This gear takes the drive from a robot's swivel motor into a hollow reducer. The motor's pinion has 22 straight teeth of module 2.5 and runs 125 mm from the reducer's axis. The gear is carried by the reducer's input sleeve: from its end face an 80 mm pilot rises 4 mm, round which lie six M6 threads on a 92 mm circle. The pinion's teeth reach from 1 mm below that face to 22 mm above it. The chamber is 210 mm across and its roof is 24 mm above that face. Peak torque on the gear is 134 N m and top speed about 1,000 rpm, in grease. The yearly need is 400.

A centre distance of 125 mm at module 2.5 means 100 teeth in all, so this gear has 78. Its tips measure 200 mm, 5 mm clear of the chamber all round.

The teeth are 20 mm wide. Peak torque puts 134 / 0.0975 = 1,370 N on them, roughly 65 MPa at the root. The flanks matter more at this speed, so the gear is 16MnCr5, hobbed and case-hardened, with the flanks ground afterwards.

An 80 mm bore centres it on the sleeve's pilot and is ground after hardening. The six screws clamp a web 10 mm thick. Above the web a 108 mm recess, 10 mm deep, takes the screw heads: they reach 102 mm across and stand 6 mm high, so nothing comes near the roof.

The model, in FreeCAD:

```python
"""Centre gear."""

import math
import FreeCAD as App
import Part
from FreeCAD import Vector

LEAD = 0.5  # lead-in chamfer
CLEARANCE = {6: 6.6}
PRESSURE_ANGLE = math.radians(20)
BACKLASH = 0.02
AXIS = Vector(0, 0, 1)


def polar(radius, angle):
    return radius * math.cos(math.radians(angle)), radius * math.sin(math.radians(angle))


def ring(count, circle):
    """Spots on a bolt circle; they straddle the x axis."""
    return [polar(circle / 2, 180 / count + 360 * k / count) for k in range(count)]


def flank(module, teeth, backlash=BACKLASH, beyond=1.1):
    """One side of the tooth space that lies on +x, from the root out: a short straight foot, then the involute."""
    pitch_r = module * teeth / 2
    base, root, tip = pitch_r * math.cos(PRESSURE_ANGLE), pitch_r - 1.25 * module, pitch_r + beyond * module
    low, points = max(base, root + 0.1 * module), []
    for r in (root, *(low + (tip - low) * (k / 4) ** 1.5 for k in range(5))):
        roll = math.acos(min(base / r, 1))
        angle = (math.pi / 2 + backlash) / teeth + math.tan(roll) - roll - math.tan(PRESSURE_ANGLE) + PRESSURE_ANGLE
        points.append((r * math.cos(angle), r * math.sin(angle)))
    return points


def tooth_space(side):
    """The face between a flank and its mirror image."""
    one, other = [Vector(x, y, 0) for x, y in side], [Vector(x, -y, 0) for x, y in side]
    curves = [
        Part.LineSegment(one[0], other[0]),
        Part.LineSegment(other[0], other[1]),
        Part.Arc(other[1], other[3], other[5]),
        Part.LineSegment(other[5], one[5]),
        Part.Arc(one[5], one[3], one[1]),
        Part.LineSegment(one[1], one[0]),
    ]
    return Part.Face(Part.Wire([c.toShape() for c in curves]))


SLEEVE_PILOT = 80
SWIVEL_MODULE = 2.5
CENTRE_GEAR = 78
CENTRE_HEIGHT, CENTRE_WEB = 20, 10
RECESS = 108
TIP_D = SWIVEL_MODULE * (CENTRE_GEAR + 2)

# Blank, with a lead-in at both ends of the outside and of the bore
gear = Part.makeCylinder(TIP_D / 2, CENTRE_HEIGHT)
gear = gear.cut(Part.makeCylinder(SLEEVE_PILOT / 2, CENTRE_HEIGHT))
gear = gear.cut(Part.makeCylinder(RECESS / 2, CENTRE_HEIGHT - CENTRE_WEB, Vector(0, 0, CENTRE_WEB)))
rims = [e for e in gear.Edges
        if isinstance(e.Curve, Part.Circle) and abs(e.CenterOfMass.z - CENTRE_WEB) > 1]
gear = gear.makeChamfer(LEAD, rims)

# The seam of the blank goes into a tooth space, so that every tooth is whole
gear = gear.rotated(Vector(0, 0, 0), AXIS, 180 / CENTRE_GEAR)

# Centre gear screws
gear = gear.cut([Part.makeCylinder(CLEARANCE[6] / 2, CENTRE_WEB, Vector(x, y, 0)) for x, y in ring(6, 92)])

# Hobbed teeth; one stands on +x
space = tooth_space(flank(SWIVEL_MODULE, CENTRE_GEAR)).extrude(Vector(0, 0, CENTRE_HEIGHT))
gear = gear.cut([space.rotated(Vector(0, 0, 0), AXIS, 360 * (k + 0.5) / CENTRE_GEAR) for k in range(CENTRE_GEAR)])

result = gear
Part.show(result)
```
